- Joins a landing skid to the single leg that carries it, under a toy quadcopter. Datum: the skid's axis at mid-length; z runs up the leg, square to the skid.
- Skid: aluminium tube, 8 mm round, 0.5 mm wall, running through; a 2.2 mm hole along z at its middle.
- Leg: aluminium tube, 8 × 8 mm, 0.5 mm wall, 1 mm corners, starting at z 5.3 mm. A 1.6 mm cross hole at z 13.3 mm, square to the skid, is reached from the aircraft's inner side.
- Screws: thread-forming, 2 mm; one 14 mm long along z from below, one 8 mm long into the leg's cross hole.
- In use the leg leans 27.5° from upright.
- Foam feet, 25 mm across, begin 51 mm from the middle of the skid.
- Worst landing: 21 N on one foot, 61 mm from the middle.
- Tubes go in by hand press. Grass, dust, 0 to 35 °C.
- 40,000 a year.

One foot taking the whole landing puts 21 N × 61 mm = 1.3 N m into this joint. That calls for a stiff, strong plastic and deep seats, so I choose PA6-GF30, injection moulded.

The skid passes through a sleeve 22 mm long and 11.4 mm across. The leg enters a square socket to a depth of 17.7 mm, with walls just over 1 mm thick at its mouth and thicker below. The socket broadens along the skid towards its foot, where that moment is greatest.

Moulded seats can't match drawn tube closely, so crush ribs take up the play: two on each flat of the leg, six round each half of the skid's bore. Each bites 0.045 mm.

One screw from below passes through the skid into a boss that stands inside the hollow leg, and stops the skid from turning or sliding. A second goes through a rib on the inner side into the leg. Slides form the skid's bore and this cross hole.

The part in CadQuery (millimetres):

```python
"""Skid tee."""

import math
import cadquery as cq

DRAFT, PIN_DRAFT = math.tan(math.radians(0.8)), math.tan(math.radians(0.6))
PILOT = 1.6
CLEAR = 2.3
BOSS = 4.2
TUBE = 8
TUBE_CORNER = 1
TUBE_SEAT = 8.15
CRUSH = 0.045
LEG_FOOT, LEG_LENGTH, LEG_HOLE, LEG_BOSS = 5.3, 89, 8, 8.8  # a screw 8 from each end, in a boss on the inner side
LEG_SCREWS = (LEG_FOOT + LEG_HOLE, LEG_FOOT + LEG_LENGTH - LEG_HOLE)
LEG_SOCKET = 10.8
GRIP_RIB, GRIP_RIB_SIDE = 0.2, 2.1  # crush ribs in the tubes' seats: width of the crest at the mouth; place on each flat
TEE, TEE_LENGTH, TEE_HEIGHT, TEE_PAD = 11.4, 22, 23, -6


def stacked(*levels):
    """A faceted solid through (z, outline) levels."""
    wires = [cq.Wire.makePolygon([cq.Vector(x, y, z) for x, y in outline], close=True) for z, outline in levels]
    return cq.Solid.makeLoft(wires, True)


def post(root, tip, d):
    """A drafted round that is d across at its tip."""
    length = abs(tip - root)
    return cq.Solid.makeCone(d / 2 + DRAFT * length, d / 2, length, cq.Vector(0, 0, root), cq.Vector(0, 0, tip - root))


def rounded_taper(*levels):
    """A solid through (z, x0, x1, y0, y1, corner radius) levels."""
    wires = []
    for z, x0, x1, y0, y1, radius in levels:
        corners = [cq.Vector(x, y, z) for x, y in ((x0, y0), (x1, y0), (x1, y1), (x0, y1))]
        outline = cq.Wire.makePolygon(corners, close=True)
        wires.append(outline.fillet2D(radius, outline.Vertices()))
    return cq.Solid.makeLoft(wires, True)


def square_taper(root, tip, side, corner):
    a, b = side / 2 + DRAFT * abs(tip - root), side / 2
    return rounded_taper((root, -a, a, -a, a, corner + a - b), (tip, -b, b, -b, b, corner))


def leg_boss(root, tip):
    """The rib on the tee's inner side that takes the leg's screw."""
    return rounded_taper(*((z, -2 - lean, 2 + lean, -LEG_BOSS - lean, -TUBE / 2 - 0.5, 0.8 + lean) for z, lean in ((root, PIN_DRAFT * abs(tip - root)), (tip, 0))))


def leg_screw_hole(z):
    return cq.Workplane("XZ", origin=(0, -TUBE / 2, z)).circle(PILOT / 2).extrude(LEG_BOSS + 1 - TUBE / 2)


def grip_rib(mouth, end, aside=0):
    """A crush rib on the +x side of a tube's seat along z, with a lead-in at the mouth. Its crest is straight, and its flanks have draft."""
    crest, lead = TUBE / 2 - CRUSH, math.copysign(1, end - mouth)
    levels = []
    for z, x in ((mouth + 0.1 * lead, crest + 0.45), (mouth + 1.5 * lead, crest), (end, crest)):
        half = GRIP_RIB / 2 + DRAFT * abs(z - mouth)
        levels.append((z, [(x, aside + half), (x, aside - half), (x + 0.5, aside - half - 0.5), (x + 0.5, aside + half + 0.5)]))
    return stacked(*levels)


def around(shape, count):
    """Copies of a shape, evenly spaced about z."""
    return [shape.rotate(cq.Vector(0, 0, 0), cq.Vector(0, 0, 1), 360 / count * i) for i in range(count)]


def leg_seat(mouth, end):
    """The room for a leg's end: two ribs on each flat grip it over the whole depth."""
    seat = square_taper(mouth - math.copysign(1, end - mouth), end, TUBE_SEAT - 0.05, TUBE_CORNER)
    ribs = [rib for side in (-1, 1) for rib in around(grip_rib(mouth, end, side * GRIP_RIB_SIDE), 4)]
    return seat.cut(*ribs)


def tee_bore(side):
    """Half of the skid's seat, with six ribs that grip it."""
    bore = post(side * (TEE_LENGTH / 2 + 1), 0, TUBE_SEAT - 0.05)
    bore = bore.cut(*around(grip_rib(side * TEE_LENGTH / 2, 0), 6))
    return bore.moved(cq.Location(cq.Plane.named("YZ")))


half = LEG_SOCKET / 2
tee = (
    cq.Workplane("YZ")
    .circle(TEE / 2)
    .extrude(TEE_LENGTH / 2, both=True)
    .edges("%CIRCLE")
    .fillet(0.6)
    .union(cq.Workplane(obj=rounded_taper(
        (0.5, -9.5, 9.5, -half - 0.2, half + 0.2, 2),
        (12, -half - 0.2, half + 0.2, -half - 0.06, half + 0.06, 2),
        (TEE_HEIGHT, -half, half, 0.06 - half, half - 0.06, 2),
    )))
    .union(cq.Workplane(obj=post(-3, TEE_PAD, 4.6)))
    .union(cq.Workplane(obj=leg_boss(0, LEG_SCREWS[0] + 2.4)))
    .cut(cq.Workplane(obj=leg_seat(TEE_HEIGHT, LEG_FOOT)))
    .union(cq.Workplane(obj=post(LEG_FOOT - 0.5, 9.5, BOSS)))
)
for side in (-1, 1):
    tee = tee.cut(cq.Workplane(obj=tee_bore(side)))
tee = (
    tee.cut(cq.Workplane("XY", origin=(0, 0, TEE_PAD)).circle(CLEAR / 2).extrude(-TEE_PAD))
    .cut(cq.Workplane("XY").circle(PILOT / 2).extrude(10))
    .cut(leg_screw_hole(LEG_SCREWS[0]))
)

result = tee
```
